- The driven gear of a powered prosthetic wrist; it turns the hand's hollow shaft. 100 a year.
- Datum: the end face of a ball bearing on that shaft. Its inner ring spans 17 to 21.2 mm in diameter and must be held axially.
- From this face on, the shaft is a hexagon, 12.95 mm across flats. A circlip's near side lies 9 mm from the face.
- Mating pinion: 17 teeth, module 0.5, 20°, at 14.5 mm centres, its teeth 4.8 to 9.3 mm from the face.
- A housing circlip's lugs reach inward to a 21.8 mm circle, up to 1.2 mm from the face. The pinion's support reaches to 11.1 mm from the axis, between 1.5 and 4.5 mm.
- Torque: 0.55 N·m running, 1.2 N·m when the drive's lock slips. About 41 rpm, greased.

The centres fix the tooth count: 2 × 14.5 / 0.5 − 17 = 41. At 1.2 N·m the teeth carry 1.2 / 0.01025 = 117 N. With a 4 mm face that is about 150 MPa at the root, which hard-drawn C360 brass bears, and brass runs well on a steel pinion.

The wheel is also the spacer between bearing and circlip. A plain hub, 19 mm across and 5 mm long, presses only on the inner ring, passes inside the housing circlip's lugs with 1.4 mm to spare, and clears the pinion's support. The teeth then lie from 5 to 9 mm, inside the pinion's face.

A broached 13 mm hexagon carries the torque without a key. At its corners 2 mm of metal remains in the hub and 2.1 mm under the teeth. The blank is turned, broached, then hobbed, with each tooth thinned by 0.06 mm for backlash.

The model, in build123d:

```python
"""Wrist wheel. Its axis is z; the bearing's end face, the datum, lies at z = 34, and the wheel runs up from there."""

import math
from build123d import *

BEARING = (17, 30, 7, 21.2)  # 6903: bore, outside, width, inner ring
BEARING_AT = 20
BEARINGS_END = BEARING_AT + 2 * BEARING[2]
MODULE = 0.5
WHEEL_TEETH = 41
BACKLASH = 0.06
WHEEL_SPAN = (39, 43)
WHEEL_HUB_D = 19
HEXAGON = 13
FAR = 150  # past everything that is cut


def polar(radius, angle):
    return Vector(radius, 0).rotate(Axis.Z, angle)


def rod(place, diameter, start, end, mode=Mode.ADD):
    """A cylinder along the z of a place."""
    with Locations(place * Pos(0, 0, (start + end) / 2)):
        Cylinder(diameter / 2, abs(end - start), mode=mode)


def gear_outline(teeth, plane):
    """Involute teeth of 20 degrees, one of them on +x."""
    pitch = MODULE * teeth / 2
    base, root, tip = pitch * math.cos(math.radians(20)), pitch - 1.25 * MODULE, pitch + MODULE
    unwound = lambda radius: math.tan(angle := math.acos(min(base / radius, 1))) - angle
    half = lambda radius: math.degrees((math.pi * MODULE / 2 - BACKLASH) / (2 * pitch) + unwound(pitch) - unwound(radius))
    radii = [base + (tip - base) * (k / 4) ** 1.5 for k in range(5)]
    edges = []
    for middle in (360 * k / teeth for k in range(teeth)):
        for side in (-1, 1):
            edges.append(Edge.make_spline([polar(r, middle + side * half(r)) for r in ([root] + radii[1:] if base - root < 0.1 else radii)]))
            if base - root >= 0.1:
                edges.append(Edge.make_line(polar(root, middle + side * half(root)), polar(base, middle + side * half(base))))
        edges.append(Edge.make_three_point_arc(*(polar(tip, middle + side * half(tip)) for side in (-1, 0, 1))))
        edges.append(Edge.make_three_point_arc(*(polar(root, middle + turn) for turn in (half(root), 180 / teeth, 360 / teeth - half(root)))))
    face = Face(Wire(edges))
    return plane * (face if face.normal_at().Z > 0 else -face)


with BuildPart() as wheel:
    extrude(gear_outline(WHEEL_TEETH, Plane.XY.offset(WHEEL_SPAN[0])), WHEEL_SPAN[1] - WHEEL_SPAN[0])
    rod(Location(), WHEEL_HUB_D, BEARINGS_END, WHEEL_SPAN[0])
    with BuildSketch():
        RegularPolygon(HEXAGON / 2, 6, major_radius=False)
    extrude(amount=FAR, mode=Mode.SUBTRACT)

result = wheel.part
```
